Disinfectant for a mist-making robot, 15 litres of it, is stored in this vessel in the robot's lower body. Heights are from the floor, positions from the robot's axis. It stands on a tray at 251 mm, whose rim rises to 274 and centres it with 1.5 mm beside each flat that faces a post, and is held down by rubber pads that end at 540. Four 20 mm posts stand on the diagonals, 147 mm from the axis, and the cover around it leaves a radius of 159. Through its roof go two 20 mm pipes (on the axis and 122 behind it), a 16 mm pipe (36 left, 76 behind), a float switch with a 12 mm stem (100 right) and a 6 mm hose (44 right, 100 ahead). The two large pipes' seals need 25 mm holes, the others 20, 16 and 10. The liquid can rise to 530 mm, where the overflow pipe ends. 600 a year.

Fifteen litres have to fit between four posts, so the plan is a rounded square turned 45 degrees. Its flats, 250 mm apart, face the posts with 12 mm to spare, but at the foot the tray's rim leaves them only 1.5, so they can't move out; its corners reach 148 mm into the gaps between the posts.

Inside the 4 mm wall the plan measures 54,800 mm². From the floor at 255 mm to the pipe's end at 530 that gives 54,800 × 275 = 15.07 litres, or 15.0 once the pipes are counted. There is hardly any reserve.

Rotational moulding in HDPE makes a closed hollow in one piece, without a core or a seam to leak, and its simple tool suits 600 a year. Corner radii of 70 mm and edges of 10 mm help the powder cover the mould evenly. The five openings are all in the roof, above the liquid, and are drilled in a jig.

The model, in CadQuery:

```python
"""Tank."""

import math
import cadquery as cq

TANK_HALF, TANK_CORNER, TANK_Z, TANK_WALL = 125, 70, (251, 540), 4  # 15 litres up to the ends of its pipes
SEAL_D = 25
PIPE_Y = 122
SPILL_SEAL_D = 20
SPILL_BEND = 32
SPILL_AT = (56, 137)
SPILL_ANGLE = 252
PROBE_D = 16
HOSE_HOLE = 10


def polar(r, angle):
    return r * math.cos(math.radians(angle)), r * math.sin(math.radians(angle))


def about(centre, points):
    return [(centre[0] + x, centre[1] + y) for x, y in points]


SUCTION_AT = (-44, -100)
PROBE_AT = (-100, 0)
SPILL_INLET = about(SPILL_AT, [polar(2 * SPILL_BEND, SPILL_ANGLE)])[0]


def tank_body(inset=0.0, low=TANK_Z[0], high=TANK_Z[1], edge=10):
    """A rounded square with its flats toward the posts."""
    return (
        cq.Workplane("XY", origin=(0, 0, low + inset))
        .rect(2 * (TANK_HALF - inset), 2 * (TANK_HALF - inset))
        .extrude(high - low - 2 * inset)
        .edges("|Z")
        .fillet(TANK_CORNER - inset)
        .faces("|Z")
        .edges()
        .fillet(edge - inset)
        .rotate((0, 0, 0), (0, 0, 1), 45)
    )


TANK_OPENINGS = [(SEAL_D, (0, 0)), (SEAL_D, (0, PIPE_Y)), (SPILL_SEAL_D, SPILL_INLET), (PROBE_D, PROBE_AT), (HOSE_HOLE, SUCTION_AT)]

tank = tank_body().cut(tank_body(TANK_WALL))
for d, p in TANK_OPENINGS:
    tank = tank.cut(cq.Workplane("XY", origin=(*p, TANK_Z[1] - 10)).circle(d / 2).extrude(10))

result = tank
```
